Grippers on a small robot are carried by this bracket, which swings with the wrist's level tipping axis. It is screwed to an output flange 31 mm across with six M4 threads on a 23 mm circle and two 3 mm pin holes, 25 mm apart, on the line toward the tool. The gripper's seat faces away from the axis at 96 mm, with its centre 32 mm in front of the flange's face. Grippers have a central spigot up to 12 mm and four M4 screws on circles from 22 to 40 mm. The payload is 2 kg, and sudden stops of the wrist push with up to 160 N along the tipping axis at the gripper's seat. The robot works indoors and dry; 200 brackets are needed a year.

Two faces at a right angle, at 200 a year, call for sheet metal: 4 mm stainless 304, cut by laser and bent once on a 4 mm inner radius. It needs no coating where grippers are changed often.

The leg is 52 mm wide, with a 55 x 28 mm window that saves about 44 g at the arm's end. It leaves two 12 mm bars. The weakest section lies about 35 mm from the axis: 160 N × 61 mm / 64.7 mm³ = 151 MPa, below the yield of 205 MPa.

The seat has a 12 mm hole and four diagonal slots 4.5 mm wide, so any screw circle from 22 to 40 mm fits without drilling. Two pins set the bracket on the flange. Their holes go right through, so nothing shuts the round pin in; the diamond pin's wider head, 2.95 mm, is caught between bracket and flange. I ream the holes 0.01 mm under size, 2.99 mm for the round pin and 2.49 mm for the diamond pin's shank, and the press fit alone holds the round pin.

The model, in CadQuery:

```python
"""Tool bracket. Its two bars (W = 64 mm3, yield 205 MPa) bear 180 N across the leg: the wrist's peak torque about its upright axis gives 130 N, its hardest stop with 2 kg 160 N."""

import math
import cadquery as cq

CLEAR = {3: 3.4, 4: 4.5, 5: 5.5, 6: 6.6}


class SIZE_14:
    out_ring = 23
    out_n = 6
    out_m = 4
    centre = 11
    pin_circle = 25


class CLOCK_PIN:  # ISO 2338; the round pin that locates the bracket on the flange
    d = 3


class DIAMOND_PIN:
    shank = (2.5, 4)  # diameter, length


class TOOL:
    t = 4
    w = 52
    reach = 96
    centre = 32
    window = (23, 78)
    window_w = 28
    hole = 12
    slot = 4.5
    circles = (22, 40)


TOOL_BEND_R = 4
TOOL_PIN_HOLES = [d - 0.01 for d in (CLOCK_PIN.d, DIAMOND_PIN.shank[0])]  # P7: they are open to the outside, so the press fit alone holds the round pin


def circle_of(d, n, start=0.0):
    """n places on a circle."""
    return [(d / 2 * math.cos(math.radians(start + 360 * k / n)), d / 2 * math.sin(math.radians(start + 360 * k / n))) for k in range(n)]


def output_ring(unit):
    return circle_of(unit.out_ring, unit.out_n, 180 / unit.out_n)


def output_pins(unit):
    return circle_of(unit.pin_circle, 2)


def round_ended(plane, low, high):
    """A plate's outline on a plane, from low to high along x, with a half circle about the origin at its low or high end."""
    r = TOOL.w / 2
    flat, tip = (high, -r) if low is None else (low, r)
    return (
        cq.Workplane(plane)
        .moveTo(0, -r)
        .lineTo(flat, -r)
        .lineTo(flat, r)
        .lineTo(0, r)
        .threePointArc((tip, 0), (0, -r))
        .close()
    )


def tool_leg(length):
    """The leg on the tilt axis, up to length."""
    return (
        round_ended(cq.Plane.XY(), None, length)
        .pushPoints([(sum(TOOL.window) / 2, 0)])
        .slot2D(TOOL.window[1] - TOOL.window[0], TOOL.window_w)
        .pushPoints([(0, 0)])
        .circle(SIZE_14.centre / 2)
        .pushPoints(output_ring(SIZE_14))
        .circle(CLEAR[SIZE_14.out_m] / 2)
        .extrude(TOOL.t)
    )


def tool_face():
    """The slotted leg, about its centre hole; the bend lies toward -x."""
    inner, outer = (d / 2 for d in TOOL.circles)
    plane = cq.Plane(origin=(TOOL.reach, 0, TOOL.centre), xDir=(0, 0, 1), normal=(-1, 0, 0))
    return (
        round_ended(plane, -(TOOL.centre - TOOL.t - TOOL_BEND_R), None)
        .pushPoints([(0, 0)])
        .circle(TOOL.hole / 2)
        .polarArray((inner + outer) / 2, 45, 360, 4)
        .slot2D(outer - inner + TOOL.slot, TOOL.slot)
        .extrude(TOOL.t)
    ) if plane else None


outer = TOOL.t + TOOL_BEND_R
start = TOOL.reach - outer
bend = (
    cq.Workplane("YZ", origin=(start, 0, 0))
    .center(0, TOOL.t / 2)
    .rect(TOOL.w, TOOL.t)
    .revolve(90, (0, outer - TOOL.t / 2, 0), (-1, outer - TOOL.t / 2, 0))
)
bracket = tool_leg(start).union(bend).union(tool_face())
for (x, y), d in zip(output_pins(SIZE_14), TOOL_PIN_HOLES):
    bracket = bracket.cut(cq.Workplane("XY", origin=(x, y, 0)).circle(d / 2).extrude(TOOL.t))  # reamed P7

result = bracket
```
